Please design the body that a sine-type wheel dresser stands on. Measure from the hinge end (x), the centre plane (y) and the underside (z).

- A ground shaft, 11.98 mm in diameter and 50 mm long, lies across at x 10.5, z 22.7. It must turn freely, then lock against 4 N m.
- A bar 27.96 mm wide is fixed to the shaft's middle. Its underside is 5.49 mm above the shaft's axis, its tail ends 10.5 mm behind it and its far end is 60.5 mm ahead of it. It swings from level to 60 degrees.
- Under the bar, 50 mm from the shaft, is a roll of the same diameter, 24 mm long. It rests at the shaft's height when level, or on gauge blocks 9 x 30 or 9 x 35 mm.
- A slide on the bar sweeps everything more than 15.4 mm above the shaft's axis, square to the bar.

The body stands on a magnetic chuck, on its underside or on its far end. Keep within 100 x 60 mm. Expect grit and coolant mist. We need 2,000 a year.

The chuck asks for steel, and gauge blocks and grit ask for a hard face. I mill one 87 x 50 x 33 mm block of O1, harden it to about 60 HRC and grind it.

Two 11 mm lugs leave a 28 mm channel for the bar. Their 12 mm bores are cut in line, and the shaft lies on the bottom of them, level with the pad at z 16.71. The pad stands 2 mm above the floor, so it can be ground alone. It starts at x 34.5, because at 60 degrees the roll is at 10.5 + 25 = 35.5.

A 0.8 mm slit runs from each bore to the lug's end. An M4 screw at x 23 closes it, and the 4.5 mm wall behind the bore bends. At 2 N m each screw pulls about 2,500 N, and with a friction of 0.1 the lugs hold at least 4 x 0.1 x 2,500 x 0.006 = 6 N m. The shaft lies between the wall and the screw, so the lever presses it harder than the screw pulls.

The floor at z 14.7 clears the bar's tail by 1.7 mm at 60 degrees. The far end is one unbroken face for standing upright.

CAD program (FreeCAD, mm):

```python
"""Base. Origin: the sole's centre line at the hinge end."""

import math

import FreeCAD as App
import Part
from FreeCAD import Vector

M4, M5 = 4, 5
CLEAR = {M4: 4.5, M5: 5.5}
TAP_DRILL = {M4: 3.3, M5: 4.2}
POINT = math.tan(math.radians(20))  # 140 degree drills
EDGE = 0.8  # chamfer on the outer edges
PIVOT_X, PIVOT_Z, PIVOT_BORE = 10.5, 22.7, 12
PLAY = 0.02  # ground fits, taken off the shaft and the bar's sides
ROLL_D = PIVOT_BORE - PLAY
BORE_Z = PIVOT_Z + PLAY / 2  # the clamped shaft lies on the bottom of its bores, which is level with the pad
BASE_L, BASE_W, BASE_H = 87, 50, 33
FLOOR, LUG_L, WALL_T, CHANNEL, ROOT_R = 14.7, 30.5, 6.5, 28, 0.5
PAD_X = 34.5
PAD_L, PAD_W = 35.5, 33  # takes ISO 3650 gauge blocks, 9 x 30 or 9 x 35
PAD_TOP = PIVOT_Z - ROLL_D / 2
SLIT = 0.8
CLAMP_X, CLAMP_Y = 23, (BASE_W + CHANNEL) / 4
CLAMP_CBORE = 8
CLAMP_SINK = 6
CLAMP_TAP = 9
CLAMP_DRILL = 10.5
TOL = 0.001


def pair(pitch):
    return -pitch / 2, pitch / 2


def chamfered_block(length, width, height):
    box = Part.makeBox(length, width, height, Vector(0, -width / 2, 0))
    upright = [e for e in box.Edges if e.BoundBox.ZLength > height / 2]
    level = [e for e in box.Edges if e.BoundBox.ZLength < height / 2]
    return box.makeChamfer(EDGE, level).common(box.makeChamfer(EDGE, upright))


def blind_thread(d, tapped, drilled):
    """The room of a blind tapped hole, from z = 0 down."""
    r = TAP_DRILL[d] / 2
    tap = Part.makeCylinder(d / 2, tapped, Vector(0, 0, -tapped))
    drill = Part.makeCylinder(r, drilled - tapped, Vector(0, 0, -drilled))
    point = Part.makeCone(0, r, r * POINT, Vector(0, 0, -drilled - r * POINT))
    return tap.multiFuse([drill, point])


base, thread = chamfered_block(BASE_L, BASE_W, BASE_H), blind_thread(M4, CLAMP_TAP, CLAMP_DRILL)

# recess
recess = Part.makeBox(BASE_L - WALL_T - LUG_L, 2 * BASE_W, BASE_H, Vector(LUG_L, -BASE_W, FLOOR))
roots = [e for e in recess.Edges
         if abs(e.CenterOfMass.z - FLOOR) < TOL and abs(e.CenterOfMass.y) < TOL]
base = base.cut(recess.makeFillet(ROOT_R, roots))

# channel between the lugs
channel = Part.makeBox(PAD_X, CHANNEL, BASE_H, Vector(0, -CHANNEL / 2, FLOOR))
roots = [e for e in channel.Edges
         if abs(e.CenterOfMass.z - FLOOR) < TOL and abs(e.CenterOfMass.y) > TOL]
base = base.cut(channel.makeFillet(ROOT_R, roots))

# pad, with a fillet round its foot
pad = Part.makeBox(PAD_L, PAD_W, PAD_TOP - FLOOR, Vector(PAD_X, -PAD_W / 2, FLOOR))
base = base.fuse(pad).removeSplitter()
foot = [e for e in base.Edges
        if abs(e.CenterOfMass.z - FLOOR) < TOL
        and PAD_X - TOL < e.CenterOfMass.x < PAD_X + PAD_L + TOL
        and abs(e.CenterOfMass.y) < PAD_W / 2 + TOL]
base = base.makeFillet(ROOT_R, foot)

# pivot bores and slits
base = base.cut(Part.makeCylinder(PIVOT_BORE / 2, 2 * BASE_W, Vector(PIVOT_X, -BASE_W, BORE_Z), Vector(0, 1, 0)))
base = base.cut(Part.makeBox(LUG_L, 2 * BASE_W, SLIT, Vector(PIVOT_X, -BASE_W, BORE_Z - SLIT / 2)))

# clamp screws
for y in pair(2 * CLAMP_Y):
    base = base.cut(Part.makeCylinder(CLEAR[M4] / 2, BASE_H - PIVOT_Z, Vector(CLAMP_X, y, PIVOT_Z)))
    base = base.cut(Part.makeCylinder(CLAMP_CBORE / 2, CLAMP_SINK, Vector(CLAMP_X, y, BASE_H - CLAMP_SINK)))
    base = base.cut(thread.translated(Vector(CLAMP_X, y, PIVOT_Z)))

result = base.removeSplitter()
Part.show(result)
```
